We need 300 lids a year for one side of a glove's root link, the triangular link that joins a finger's chain to the hand; the lid keeps dirt out, lets a cable harness pass and stops a small bush from creeping out of its hole. Taking x toward the fingertip and y toward the finger from the link's swing axis, the rim runs round arcs of 6.25 mm about (10, 0) and (-1.5, -25) and closes through (2.7, -1.2) and (-4.6, 0.5), with walls 1 mm thick and, for this lid, openings 1.4 mm high centred 1.4 mm below the rim: two 1.4 mm long in the front wall, 9 and 23.5 mm from the first arc's centre toward the second, and one 2.8 mm long in the rear wall, 13 mm up from the last corner. The bush's 4.6 mm flange lies 2.2 mm below the rim at (10, 0), round a 2 mm pin, and the harness leaves at (-3.9, -18), where its plug needs a way 6.6 by 1.9 mm, long side along y.

Three jobs meet in one flat lid, 0.8 mm thick, with the rim's outline.

It snaps into the three openings. The barbs stand on leaves 0.8 mm thick along the walls, 6 mm long in front, where two share a foot, and 7.3 mm at the rear. Springing in by 0.45 mm strains the front ones by 1.5 × 0.8 × 0.45 / 6² = 1.5 %.

Over the bush stands a ring, 4.4 mm outside and 2.05 high. It ends 0.15 mm short of the flange, so it doesn't press on the bush but stops it before it can leave its hole. Its 2.6 mm bore clears the pin.

For the harness there is a 2.8 mm round hole, crossed by a slot of 6.6 by 1.9 mm through which the plug is threaded. The rear leaf overhangs the slot's edge by 0.15 mm near one end; with the lid still off the link, the plug pushes it aside.

The lid is sintered from PA12 powder: the leaves overhang and must spring, and a few hundred a year don't pay for a mould.

The model, in build123d:

```python
"""Root plain cover, outer face down: the link's rim lies at z = -7.4, and the link's inside toward +z."""

import math
from build123d import *

END_R = 6.25
TOP, BOTTOM = 9.8, -8.2  # outer faces of the two covers
COVER = 0.8
WALL = 1.0
OPENING = 1.4
OPENING_Z = (6.8, -6.0)
HOOK_W, HOOK_T, HOOK_H, HOOK_FOOT, BARB = 1, 0.8, 2.2, 2.5, 0.45  # each barb stands on a spring leaf that lies along the wall
BUSH_L = 2
BUSH_Z = 3.2
KEEPER_D, KEEPER_BORE, KEEPER_GAP = 4.4, 2.6, 0.15  # the ring that keeps the bush in
ROOT_REACH, HORN = 10, (-1.5, -25)  # splay axis to the first pivot; centre of the horn
HEEL, NOTCH, NOTCH_ANGLE = (-4.6, 0.5), (2.7, -1.2), 145  # the outline's two corners, and the angle at which its first arc ends
ROOT_HOOKS_REAR = (6, 13, 24)
ROOT_HOOKS_FRONT = (9, 23.5)
HARNESS_OUT = (-3.9, -18)
KEYHOLE = (1.9, 6.6)  # lets the harness's plug through
HORN_SLOPE = math.degrees(math.atan2(-HORN[1], ROOT_REACH - HORN[0]))
BACK_SLOPE = math.degrees(math.atan2(HORN[1] - HEEL[1], HORN[0] - HEEL[0]) - math.asin(END_R / math.dist(HORN, HEEL)))
ROOT_BACK = Pos(*HEEL) * Rot(0, 0, BACK_SLOPE)  # x runs up the root's back, y into it


def polar(r, angle, x=0, y=0):
    return x + r * math.cos(math.radians(angle)), y + r * math.sin(math.radians(angle))


def area(*corners):
    """A polygon that faces +z, whichever way its corners run."""
    turning = sum(a[0] * b[1] - a[1] * b[0] for a, b in zip(corners, corners[1:] + corners[:1]))
    return Face(Wire.make_polygon(corners if turning > 0 else corners[::-1]))


def root_outline(r=END_R):
    front, back = HORN_SLOPE - 90, BACK_SLOPE - 90
    with BuildSketch(mode=Mode.PRIVATE) as outline:
        with BuildLine():
            ThreePointArc(*(polar(END_R, a, ROOT_REACH) for a in (front, 45, NOTCH_ANGLE)))
            Polyline(polar(END_R, NOTCH_ANGLE, ROOT_REACH), NOTCH, HEEL, polar(END_R, back, *HORN))
            ThreePointArc(*(polar(END_R, a, *HORN) for a in (back, -90, front)))
            Line(polar(END_R, front, *HORN), polar(END_R, front, ROOT_REACH))
        make_face()
        if r < END_R:
            offset(amount=r - END_R)
    return outline.sketch


def layer(outline, z0, z1, mode=Mode.ADD):
    """Extrudes an outline between two heights, into the part that is being built."""
    extrude(Pos(0, 0, z0) * outline, amount=z1 - z0, dir=(0, 0, 1), mode=mode)


def rod(d, z0, z1, places=((0, 0),), mode=Mode.ADD):
    """Round bosses or holes along z."""
    for x, y in places:
        layer(Pos(x, y) * Face(Wire.make_circle(d / 2)), z0, z1, mode)


def slot(place, length, width):
    """A round-ended outline from a place's origin along its x."""
    with BuildSketch(mode=Mode.PRIVATE) as outline:
        with Locations((length / 2, 0)):
            SlotCenterToCenter(length, width)
    return place * outline.sketch


def keyhole(x, y):
    return slot(Pos(x, y - (KEYHOLE[1] - KEYHOLE[0]) / 2) * Rot(0, 0, 90), KEYHOLE[1] - KEYHOLE[0], KEYHOLE[0])


def leaves(wall, first, second):
    """Two barbs along a wall's inner face (y outward), each with the length of its leaf to the foot between them."""
    reach = (second - first - HOOK_FOOT) / 2
    return [(wall * Pos(first, 0), reach), (wall * Pos(second, 0), -reach)]


INSIDE = END_R - WALL
ROOT_REAR = [ROOT_BACK * Pos(s, WALL) * Rot(0, 0, 180) for s in ROOT_HOOKS_REAR]
ROOT_HOOKS = [(ROOT_REAR[1], -7.3), *leaves(Pos(ROOT_REACH, 0) * Rot(0, 0, HORN_SLOPE + 180) * Pos(0, INSIDE), *ROOT_HOOKS_FRONT)]


def cover(outline, hooks, side, pivots=()):
    """A flat cover whose barbs catch in the wall's openings, where a pin frees them again; side -1 puts its outer face at BOTTOM, side 1 at TOP."""
    face = TOP if side > 0 else BOTTOM
    back, catch = face - side * COVER, OPENING_Z[side < 0] + side * (OPENING / 2 - 0.15)
    edge = catch + side * 0.3
    barb = area((-0.2, catch), (BARB, catch), (BARB, catch - side * 0.3), (-0.2, catch - side * 1.2))
    strip = lambda x0, x1: area((x0, -0.1), (x1, -0.1), (x1, -0.1 - HOOK_T), (x0, -0.1 - HOOK_T))
    with BuildPart() as part:
        layer(outline(), *sorted((face, back)))
        for place, reach in hooks:
            along = math.copysign(1, reach)
            layer(place * strip(reach, reach + along * HOOK_FOOT), *sorted((back, edge - side * HOOK_H)))
            layer(place * strip(-along * HOOK_W / 2, reach), *sorted((edge, edge - side * HOOK_H)))
            extrude(place * Plane.YZ.location * barb, amount=HOOK_W / 2, both=True)
        rod(KEEPER_D, back, -BUSH_Z - BUSH_L - KEEPER_GAP, pivots)
        rod(KEEPER_BORE, back, 0, pivots, Mode.SUBTRACT)
    return part.part


with BuildPart() as lid:
    add(cover(root_outline, ROOT_HOOKS, -1, [(ROOT_REACH, 0)]))
    rod(2.8, BOTTOM, BOTTOM + COVER, [HARNESS_OUT], Mode.SUBTRACT)
    layer(keyhole(*HARNESS_OUT), BOTTOM, BOTTOM + COVER, Mode.SUBTRACT)

result = lid.part
```
